- A cabinet's rear door is plywood, only 9 mm thick, and its three hinges screw to its right edge. This part gives their screws something to hold.
- Datum: the door's inner face, its right edge and the middle hinge.
- Hinges: 50 mm long, centred at 0 and 220 mm above and below. Each leaf lies flush along the door's edge and reaches 13.5 mm in front of the inner face.
- Two 3 × 10 mm screws per leaf, 17 mm above and below its middle, 7 mm in front of the inner face.
- A painted card on the door ends 14.5 mm from the right edge; this part also frames it.
- The stage's rear edge is 16 mm in front of the door.
- Door: 466 mm wide, about 1.9 kg.
- 60 a year.

The hinge screws need solid wood across their path, which the edge of 9 mm plywood can't give. A beech strip, sawn, drilled in a jig and lacquered black, is glued and screwed along the door's edge.

It is 14 mm deep. That backs the whole hinge leaf with 0.5 mm to spare and stays 2 mm clear of the stage. At 14 mm wide it ends 0.5 mm from the card.

A length of 500 mm covers all three hinges, with 5 mm beyond the outer ones. The load is small: 19 N × 233 mm over 440 mm between hinges pulls with 10 N at the top.

Four countersunk 3 × 20 mm screws hold it to the door. They pass through 14 mm and enter the plywood by 6 of its 9 mm. At 60 and 180 mm from the middle they miss the hinge screws.

The part in build123d (millimetres):

```python
"""Hinge stile. Takes the hinges' screws, and frames the backdrop on the right.

The origin is the strip's middle, level with the middle hinge; the door's inner face lies at y = 7 and its right edge at x = 7.
"""

from build123d import *

DOWN = (Align.CENTER, Align.CENTER, Align.MAX)
X = Vector(1, 0, 0)
Y = Vector(0, 1, 0)
BOTH = (-1, 1)


def aim(point, way, across=None):
    """A frame at point whose z runs along way; for a screw, way points from the tip to the head."""
    return Location(Plane(origin=point, z_dir=way, x_dir=across))


def seen(place, frames):
    """Frames as the piece at place sees them."""
    return [place.inverse() * frame for frame in frames]


WIDTH = 500
REAR = 250
SIDE_T = 15
HALF = WIDTH / 2
INNER = HALF - SIDE_T
BACK_T = 9
BACK_IN = REAR - BACK_T
DOOR_GAP, HINGE_ZS, HINGE_GAP, STILE = 2, (370, 590, 810), 5, (14, 14, 500)  # the hinges lie in the joint, where the shut door covers their screws
DOOR_HALF = INNER - DOOR_GAP
HINGE_PINS = [Pos(DOOR_HALF + HINGE_GAP / 2, REAR + HINGE_GAP / 2, z) for z in HINGE_ZS]
FIXED_LEAVES, MOVING_LEAVES = [[pin_ * aim((s * HINGE_GAP / 2, 0, 0), -s * X, -Y) for pin_ in HINGE_PINS] for s in (1, -1)]  # x from the pin, z off the wood
HINGE_STILE = Pos(DOOR_HALF - STILE[0] / 2, BACK_IN - STILE[1] / 2, HINGE_ZS[1])
PILOT = {2.2: 1.6, 2.5: 1.8, 2.9: 2.1, 3: 2.1, 3.5: 2.5, 4.2: 3}
CLEAR = {2.2: 2.5, 2.5: 2.8, 2.9: 3.2, 3: 3.4, 3.5: 3.8, 4: 4.5, 4.2: 4.5}
STILE_SCREWS = 3, 20, [HINGE_STILE * aim((-1.5, -STILE[1] / 2, z), -Y) for z in (-180, -60, 60, 180)]
HINGE_HOLES = (18.5, 17)  # from the pin, and from the middle
HINGE_SCREWS = 3, 10, [leaf_ * Pos(HINGE_HOLES[0], s * HINGE_HOLES[1], 1.45) for leaf_ in FIXED_LEAVES + MOVING_LEAVES for s in BOTH]


def drill(frames, d, depth):
    """Holes that run down from each frame."""
    with Locations(*frames):
        Cylinder(d / 2, depth, align=DOWN, mode=Mode.SUBTRACT)


def pilots(place, *groups):
    for d, length, frames in groups:
        drill(seen(place, frames), PILOT[d], length + 0.5)


def countersinks(place, *groups):
    for d, length, frames in groups:
        with Locations(*seen(place, frames)):
            CounterSinkHole(CLEAR[d] / 2, d, length, 90)


def some(group, part):
    return group[0], group[1], group[2][part]


with BuildPart() as stile:
    Box(*STILE)
    countersinks(HINGE_STILE, STILE_SCREWS)
    pilots(HINGE_STILE, some(HINGE_SCREWS, slice(6, 12)))

result = stile.part
```
